On top of a robot's forearm a 48 mm conduit ends, and four motor leads of 6 to 14 mm lie slack before they leave to the left. They need a guard against knocks from cartons and straps.

Take the rear one of two M10 threads as datum; the other lies 140 mm in front of it, both in flat bosses at the same height. The conduit's holder screws down through the guard into the rear thread. It is 68 mm wide and 32 mm long, and its top stands 76 mm above its seat. It is turned by 25°, so that the conduit points forward and to the left. A plain M10 screw goes in the front one.

The leads leave through a bought rubber grommet, made for a 60 mm hole in a 2 mm panel, with lips 68 mm across. Its centre lies 82 mm in front of the datum and 56 mm above the underside of the guard. Lead sheaths must not chafe on any edge. Dusty hall, wet cleaning nearby; 400 a year.

An open-topped channel protects the leads at both sides and below, and lets a fitter lay them in from above. It is laser-cut from one sheet and folded twice. Stainless 304 needs no paint that straps could scrape off, and the grommet sets its thickness at 2 mm.

The channel is 120 mm wide, 116 mm inside. The turned holder takes up 75 mm of that, so it has 20 mm free on each side. Its walls are 115 mm high and stand well above the holder's top at 78 mm. Two 11 mm holes in the floor take the holder's stud and the front screw, so the guard needs no fixings of its own at the rear.

The floor is 210 mm long. The side walls run on to 304 mm, with their lower edge sloping upward; they are drawn to a point at 320 mm, and the rounding takes off the last 16 mm. Only the left wall has the 60 mm hole. The upper corners are rounded to 10 mm, and brushing takes 0.2 mm off the cut edges to spare the sheaths.

CAD program (build123d, mm):

```python
"""Hose guard. x runs forward from its rear end, which lies 30 behind the rear thread; y runs to the left, z up from the underside."""

import math
from build123d import *

CLEARANCE = {3: 3.4, 4: 4.5, 5: 5.5, 6: 6.6, 8: 9, 10: 11, 12: 13.5, 16: 17.5, 20: 24, 24: 26}  # ISO 273
GUARD_SCREW_X = (30, 170)
GUARD_FLOOR, GUARD_L, GUARD_W, GUARD_H, GUARD_T, GUARD_BEND_R = 210, 320, 120, 115, 2, 3
GUARD_BREAK = 0.2  # what the brush takes off the cut edges
GUARD_LAND, GUARD_CORNER, GUARD_WINDOW, GUARD_WINDOW_D = 15, 10, (112, 56), 60
HOLDER_STUD = 10


def half_section(points, radius=0):
    """The face in the XZ plane through (r, z) points, for a revolve about Z; corners off the axis are rounded by radius."""
    face = Face(Wire.make_polygon([(r, 0, z) for r, z in points]))
    return face.fillet_2d(radius, [v for v in face.vertices() if v.X > 0.01]) if radius else face


def outline(points, radius=0):
    face = Face(Wire.make_polygon(points))
    return face.fillet_2d(radius, face.vertices()) if radius else face


def spun(points, radius=0):
    with BuildPart() as solid:
        revolve(half_section(points, radius), Axis.Z)
    return solid.part


def at_each(place, spots, z=0):
    return [place * Pos(x, y, z) for x, y in spots]


def sink(place, spots, points):
    """Cuts a turned hollow at each spot of a face; the face's z points out of the metal."""
    tool = spun(points)
    add([spot * tool for spot in at_each(place, spots)], mode=Mode.SUBTRACT)


def bored(place, spots, d, depth, lead=0):
    mouth = [(d / 2 + lead, 0), (d / 2, -lead)] if lead else [(d / 2, 0)]
    sink(place, spots, [(0, 0), *mouth, (d / 2, -depth), (0, -depth)])


RIGHT = Rot(90, 0, 0)
GUARD_SPOTS = [(x, 0) for x in GUARD_SCREW_X]

bend_z = GUARD_BEND_R + GUARD_T
with BuildPart() as guard:
    with BuildSketch(Plane.YZ):
        with Locations((0, GUARD_H)):
            RectangleRounded(GUARD_W, 2 * GUARD_H, bend_z)
            RectangleRounded(GUARD_W - 2 * GUARD_T, 2 * (GUARD_H - GUARD_T), GUARD_BEND_R, mode=Mode.SUBTRACT)
    extrude(amount=GUARD_L)
    side = outline([(0, 0), (GUARD_FLOOR, 0), (GUARD_FLOOR, GUARD_LAND), (GUARD_L, GUARD_H), (0, GUARD_H)])
    extrude(Plane.XZ * side.fillet_2d(GUARD_CORNER, side.vertices().group_by(Axis.Y)[-1]), GUARD_W, both=True, mode=Mode.INTERSECT)
    cut_faces = [face for face in guard.faces() if any(math.isclose(edge.length, GUARD_T) for edge in face.edges())]
    chamfer([edge for face in cut_faces for edge in face.edges() if not math.isclose(edge.length, GUARD_T)], GUARD_BREAK)
    bored(Pos(0, 0, GUARD_T), GUARD_SPOTS, CLEARANCE[HOLDER_STUD], GUARD_T)
    bored(RIGHT, [GUARD_WINDOW], GUARD_WINDOW_D, GUARD_W)

result = guard.part
```
